This ring is the body of a driven robot wheel with a motor inside it. Two are used per robot, so 6,000 a year. Datum: the wheel's axis and middle plane.

- A ring of motor magnets, 141.9 mm outside and 34 long, is bonded inside at the middle; the ring must close their magnetic circuit
- Covers close both ends. Their joint faces are 56 apart, and their spigots, 141.96 across, reach 7 in and seal with an O-ring
- Each cover has six M4 x 12 screws on a 151 circle, through a 4 mm flange
- A rubber tyre, 200 across and 72 wide, is vulcanised on; it needs at least 18 of rubber
- Wheel load up to 1,005 N; motor torque 30 N·m at peak; brake torque of 12 N·m comes in through one cover
- Wet floors outside, dry inside

Magnetic steel is needed behind the magnets, so the ring is S235 rather than aluminium. It is turned from thick tube, which leaves little to cut away.

The bore is 142 mm from end to end. One diameter takes the magnets with 0.1 mm of play for glue and both spigots with 0.04 mm, and gives the O-rings a plain surface. The outside is 160 mm, which leaves 20 mm of rubber under the tread.

That makes a 9 mm wall. The 151 mm screw circle runs down its middle, with 2.5 mm of steel on each side of an M4 thread. The screws reach 8 mm in, and the threads are 10 mm deep. Braking loads them lightly: 12 N·m / 0.0755 m / 6 = 26 N each. Motor torque goes straight from magnets to tyre through the ring.

Edges have 1 mm chamfers, which also lead the spigots and O-rings in.

The part in build123d (millimetres):

```python
"""Rim."""

import math
from functools import cache
from build123d import *

SUB = Mode.SUBTRACT
SIDES = (1, -1)
UP = (0, 0, 1)
RIGHT = (1, 0, 0)
REAR = (0, 1, 0)
PITCH = {3: 0.5, 4: 0.7, 5: 0.8, 6: 1, 8: 1.25, 10: 1.5, 12: 1.75, 20: 1.5, 22: 1.5, 30: 2, 38: 2, 70: 3}
RIM_OD, RIM_ID, RIM_HALF, RIM_PCD, RIM_TAP = 160, 142, 28, 151, 10
RIM_LEAD = 1


def outline(corners, inset=0):
    """A closed wire of lines and arcs through the corners, moved in by inset."""
    points = [Vector(c[0], c[1]) for c in corners]
    hand = math.copysign(1, sum(a.cross(b).Z for a, b in zip(points, points[1:] + points[:1])))
    turns = []
    for k, corner in enumerate(corners):
        u, v = (points[k] - points[k - 1]).normalized(), (points[(k + 1) % len(points)] - points[k]).normalized()
        angle = math.atan2(u.cross(v).Z, u.dot(v))
        if abs(angle) > 1e-6:
            at = points[k] + Vector(UP).cross(u + v) * (hand * inset / (1 + u.dot(v)))
            radius = max(corner[2] - inset * hand * math.copysign(1, angle), 0.5) if corner[2:] and corner[2] else 0
            reach = radius * math.tan(abs(angle) / 2)
            turns.append((at - u * reach, u, at + v * reach))
    edges = []
    for (start, way, end), following in zip(turns, turns[1:] + turns[:1]):
        if (end - start).length > 1e-6:
            edges.append(Edge.make_tangent_arc(start, way, end))
        if (following[0] - end).length > 1e-6:
            edges.append(Edge.make_line(end, following[0]))
    return Wire(edges)


def profile(corners, inset=0):
    face = Face(outline(corners, inset))
    return face if face.normal_at().Z > 0 else -face


def spun(corners):
    """An outline (radius, z) turned about z."""
    return Solid.revolve(Plane.XZ * profile(corners), 360, Axis.Z)


def seat(x, y, z, way):
    """A place at that point, with its z axis along way; here, where a thread begins, with way pointing out of the ring."""
    return Location(Plane((x, y, z), x_dir=REAR if way[0] else RIGHT, z_dir=way))


def polar(radius, angle):
    """A point at an angle from +y toward +x."""
    return radius * math.sin(math.radians(angle)), radius * math.cos(math.radians(angle))


def blind_thread(d, depth):
    """A tapped hole down from z = 0, drilled 3 deeper."""
    core = (d - PITCH[d]) / 2
    return spun([(0, -depth - 3 - 0.6 * core), (core, -depth - 3), (core, -depth), (d / 2, -depth), (d / 2, 1), (0, 1)])


def round_about(radius, count, first=0):
    return [polar(radius, first + 360 * k / count) for k in range(count)]


RIM_HOLES = round_about(RIM_PCD / 2, 6)


@cache
def make_rim():
    with BuildPart() as rim:
        Cylinder(RIM_OD / 2, 2 * RIM_HALF)
        Cylinder(RIM_ID / 2, 2 * RIM_HALF, mode=SUB)
        chamfer(rim.edges().filter_by(GeomType.CIRCLE), RIM_LEAD)
        for s in SIDES:
            add([seat(x, y, s * RIM_HALF, (0, 0, s)) * blind_thread(4, RIM_TAP) for x, y in RIM_HOLES], mode=SUB)
    return rim.part


result = make_rim()
```
